- The fixed pole of a plunger solenoid that releases a latch. It must pull over a 9 mm stroke.
- Datum: the outer face of the yoke's 5 mm leg, which has a 12 mm reamed hole; z runs inward.
- A brass tube of 19 mm bore starts at z = 5.
- Armature: 18.75 mm in diameter, with a 60° cone down to an 8.5 mm tip. The tip carries a brass shim, 8 mm across, at z = 27.8 at rest and z = 18.8 at the end of the stroke.
- A 4 mm push rod runs out through the pole. A 7 mm clip on it rests on the pole's end at z = 0.
- Return spring: 6.4 mm across, 23 mm long at rest, 14 mm at full stroke, round the rod.
- 3,600 a year.

Flat pole faces pull hard only when nearly shut, and this stroke is 9 mm. I give the pole a 60° hollow cone to match the armature, which shortens the gap across the faces and evens out the pull.

The cone ends at z = 18.8 in a narrow ledge, where the brass shim lands. That ledge is the armature's stop, and the shim keeps steel from steel, so the armature lets go. Below it a 6.8 mm pocket, 14 mm deep, takes the whole spring at full stroke. The last 4.8 mm is a 4.2 mm hole that guides the rod.

A 12.03 mm spigot is pressed into the yoke up to the 18.75 mm shoulder, which also gives the flux a broad way across. The spigot's end is the clip's stop.

Free-cutting low-carbon steel carries flux well enough and suits a part that is all turning.

The model, in FreeCAD:

```python
"""Pole piece. Pressed into the yoke up to its shoulder. It guides the push rod, houses the return spring, and ends the armature's stroke.
Here z = 0 is the push rod's tip at rest; the brief's datum, the outer face of the yoke's leg, lies at z = 11."""

import math
import FreeCAD as App
import Part
from FreeCAD import Vector

PRESS = 0.03
LEAD_IN = 0.5
RETURN_SPRING_L = 23
COIL_STROKE = 9
COIL_Z = 11
YOKE_T = 5
LINER_BORE = 19
LINER_Z = COIL_Z + YOKE_T
ARMATURE_D, ARMATURE_TIP_D, POLE_FACE_D, POLE_FACE_Z, POLE_SPIGOT_D, POLE_CONE = LINER_BORE - 0.25, 8.5, 18, 38, 12, 60
POLE_SLOPE = math.tan(math.radians(POLE_CONE / 2))
POLE_ROOT_Z = POLE_FACE_Z - (POLE_FACE_D - ARMATURE_TIP_D) / 2 / POLE_SLOPE
SHIM_Z = POLE_ROOT_Z + COIL_STROKE
SPRING_POCKET_D = 6.8
RETURN_SPRING_Z = SHIM_Z - RETURN_SPRING_L
PUSH_ROD_GUIDE_D = 4.2

spigot = Part.makeCylinder((POLE_SPIGOT_D + PRESS) / 2, YOKE_T, Vector(0, 0, COIL_Z))
spigot = spigot.makeChamfer(LEAD_IN, [e for e in spigot.Edges if abs(e.CenterOfMass.z - COIL_Z) < 0.001])
body = Part.makeCylinder(ARMATURE_D / 2, POLE_FACE_Z - LINER_Z, Vector(0, 0, LINER_Z))
pole = body.fuse(spigot).removeSplitter()

seat = Part.makeCone(ARMATURE_TIP_D / 2, POLE_FACE_D / 2, POLE_FACE_Z - POLE_ROOT_Z, Vector(0, 0, POLE_ROOT_Z))
spring_pocket = Part.makeCylinder(SPRING_POCKET_D / 2, POLE_FACE_Z - RETURN_SPRING_Z, Vector(0, 0, RETURN_SPRING_Z))
push_rod_guide = Part.makeCylinder(PUSH_ROD_GUIDE_D / 2, POLE_FACE_Z - COIL_Z + 1, Vector(0, 0, COIL_Z - 1))
pole = pole.cut(seat).cut(spring_pocket).cut(push_rod_guide)

result = pole
Part.show(result)
```
